A microscope has a coarse focus knob on each flank, and both must turn as one. A part through the middle of the stand is to join them.

1. Each knob carries a steel yoke, 2 mm thick. The yokes' inner faces lie 105.8 mm left and right of the middle. Each has a 6.56 mm bore with two opposite tangs, 1.96 wide, reaching in to 4.5 mm diameter.
2. The part runs inside a rotating shaft of 7 mm bore. A second shaft of 4 mm turns inside it, at another speed.
3. On the left, 108.5 mm from the middle, the rim of a gear wheel comes within 2.6 mm of the axis.
4. A user may force one knob with 2 N m. Up to 6° of wind-up is then acceptable.
5. No fastener is within reach once the knobs are on, so the yokes must keep the part in place.
6. We build 600 stands a year.

Between a 7 mm bore and a 4 mm shaft there is room for a thin tube and little else. Drawn brass tube of 6.5 x 4.5 mm leaves 0.25 mm all round on both sides, and needs only facing to length and slotting.

At 2 N m the tube sees 2,000 x 3.25/135 = 48 MPa in shear along its length. It winds up by 2,000 x 212/(37,000 x 135) = 0.085 rad, or 4.9°, which is within the limit.

Each end has a 2 mm slot through both walls for the yoke's tangs. They press with 2/(2 x 0.00275) = 364 N each on about 1 x 1.9 mm, or 190 MPa. That is the most heavily loaded place. Both ends are slotted in one set-up, so the slots lie in one plane.

The slots end in a round, which the tangs meet after 0.1 mm. This holds the tube lengthwise without a screw. At 215.6 mm long it ends flush with the yokes, 0.7 mm short of the gear wheel.

The model, in OpenSCAD:

```openscad
// Coarse tube. Drawn tube that joins the two coarse knobs; each end is slotted for the tangs of a yoke

$fn = 96;

SIDES = [-1, 1];
HUB_S = 91;
HUB_L = 12;
HUB_FACE = HUB_S + HUB_L;
GEAR_STEP = 2.8;
YOKE_T = 2;
YOKE_TANG_W = 2;
COARSE_TUBE_D = 6.5;
COARSE_TUBE_BORE = 4.5;

YOKE_S = HUB_FACE + GEAR_STEP;
TUBE_SLOTS = [for (end = SIDES) [end * (YOKE_S + 0.1), end * (YOKE_S + 2 * YOKE_T)]];

half = YOKE_S + YOKE_T;
r = COARSE_TUBE_D / 2;
eps = 0.01;

// An outline from its half at y > 0.
function both_sides(points) = [
    each points,
    for (k = [len(points) - 1 : -1 : 0]) [points[k][0], -points[k][1]]
];

// What an end mill leaves between two places of its middle.
module keyway(width, v0, v1) {
    hull()
        for (v = [v0, v1])
            translate([0, v])
                circle(d = width);
}

difference() {
    rotate_extrude()
        polygon(both_sides([[COARSE_TUBE_BORE / 2, half], [r - 0.1, half], [r, half - 0.1]]));

    for (slot = TUBE_SLOTS)
        rotate([90, 0, 90])
            linear_extrude(COARSE_TUBE_D + 2 * eps, center = true)
                keyway(YOKE_TANG_W, slot[0], slot[1]);
}
```
